- Fills a long recess in each side of a mower's front cover, and spreads the pull of the two screws that hold the cover there.
- Datum: the line through both screws, 256 mm apart, and the midpoint between them.
- Recess: flat back about 286 mm long, from 16 mm below the line to 23 mm above it, but only to about 16 mm above it at the front end, where the mower's nose curves down. It leans 1.5 degrees toward the mower as it rises. The cover is formed plastic, 2.5 mm thick, and not quite flat.
- Screws: M6, level and square to the mower's side, heads 10.5 mm across. They go through 7 mm holes in the cover, each into the end of its own bar across the mower. The bar is a 20 mm square tube with 2 mm walls. Only these walls back the cover; the threaded plug between them lies 1 mm deeper.
- In a collision each screw joint passes 75 N along the mower by the end of the cover's travel, and more if the mower still moves then.
- Full sun, rain, knocks from branches.
- 800 a year, left and right together.

The cover behind isn't quite flat, so a strip that touched it everywhere would bow when the screws are tightened. This one touches only on two 23 mm pads round the screws; the rest stands 0.5 mm off.

The wall leans and the screws don't. The plate and its pads follow the 1.5 degree lean, while an 18 mm boss in front of each hole is square to the screw, so the head and its washer sit flat. The clamped thickness there is 3.5 mm, with a 6.6 mm hole.

The tube behind the cover is open 16 mm wide. A 12 mm pad would stop 2 mm short of its walls all round, and the screw would bend the cover's 2.5 mm skin into the opening instead of clamping it. At 23 mm the pads cover the opening to its corners, 22.6 mm apart, and press the skin against the walls; 24 mm would run out to the plate's ends.

Each screw has an 18 mm stainless steel washer, 1.6 mm thick, under its head. The head alone ends 2.75 mm inside the tube's walls; the washer reaches 1 mm over them, and carries the pull out to them. An M6 x 20 screw then still has 11.4 mm in the plug.

The plate is 2 mm thick, 280 x 33 mm with 4 mm corners, and stays inside the recess's flat back, except at its top front corner. That passes the back's rounded upper edge by 1 to 2 mm, and touches nothing there. It is the same from end to end, so one piece serves both sides and a single tool makes all 800. ASA keeps its colour in the sun. The mould parts along the plate's back, so both bosses and pads draw freely.

The model, in FreeCAD:

```python
"""Side insert. Lies in the side recess: x along it, y up from its screws, z outward."""

import math
import FreeCAD as App
import Part
from FreeCAD import Vector

RECESS_X = -562
RECESS_L = 284
RECESS_Z = 243
RECESS_H = 41
RECESS_LEAN = 1.5  # draft of its back
INSERT_GAP = 0.5  # behind the side insert
BAR_XS, BAR_Z = (RECESS_X - 128, RECESS_X + 128), 265


def outline(x0, y0, x1, y1, radius, inset=0, height=0):
    """A closed wire round a rectangle with rounded corners, moved inward by inset."""
    x0, y0, x1, y1 = x0 + inset, y0 + inset, x1 - inset, y1 - inset
    r = radius - inset
    m = r * (1 - math.sqrt(0.5))  # from the sides to the middle of a corner's arc

    def p(x, y):
        return Vector(x, y, height)

    return Part.Wire([
        Part.LineSegment(p(x0 + r, y0), p(x1 - r, y0)).toShape(),
        Part.Arc(p(x1 - r, y0), p(x1 - m, y0 + m), p(x1, y0 + r)).toShape(),
        Part.LineSegment(p(x1, y0 + r), p(x1, y1 - r)).toShape(),
        Part.Arc(p(x1, y1 - r), p(x1 - m, y1 - m), p(x1 - r, y1)).toShape(),
        Part.LineSegment(p(x1 - r, y1), p(x0 + r, y1)).toShape(),
        Part.Arc(p(x0 + r, y1), p(x0 + m, y1 - m), p(x0, y1 - r)).toShape(),
        Part.LineSegment(p(x0, y1 - r), p(x0, y0 + r)).toShape(),
        Part.Arc(p(x0, y0 + r), p(x0 + m, y0 + m), p(x0 + r, y0)).toShape(),
    ])


def boss(d, height, base, direction=Vector(0, 0, 1), draft=1):
    return Part.makeCone(d / 2, d / 2 - height * math.tan(math.radians(draft)), height, base, direction)


low, high = RECESS_Z + 8 - BAR_Z, RECESS_Z + RECESS_H - BAR_Z
xs = [x - RECESS_X for x in BAR_XS]

rectangle = (2 - RECESS_L / 2, low, RECESS_L / 2 - 2, high, 4)
plate = Part.makeLoft([outline(*rectangle, 0, INSERT_GAP), outline(*rectangle, 0.05, INSERT_GAP + 2)], True, True)
# it bears on two pads, which cover the bars' open ends
pads = [boss(23, INSERT_GAP + 1, Vector(x, 0, INSERT_GAP + 1), Vector(0, 0, -1)) for x in xs]
part = plate.multiFuse(pads)
part.rotate(Vector(0, 0, 0), Vector(1, 0, 0), -RECESS_LEAN)

seats = [boss(18, 2.5, Vector(x, 0, 1)) for x in xs]  # seat of an 18 mm washer
part = part.multiFuse(seats).removeSplitter()
for x in xs:
    part = part.cut(Part.makeCylinder(3.3, 10, Vector(x, 0, -4)))

result = part
Part.show(result)
```
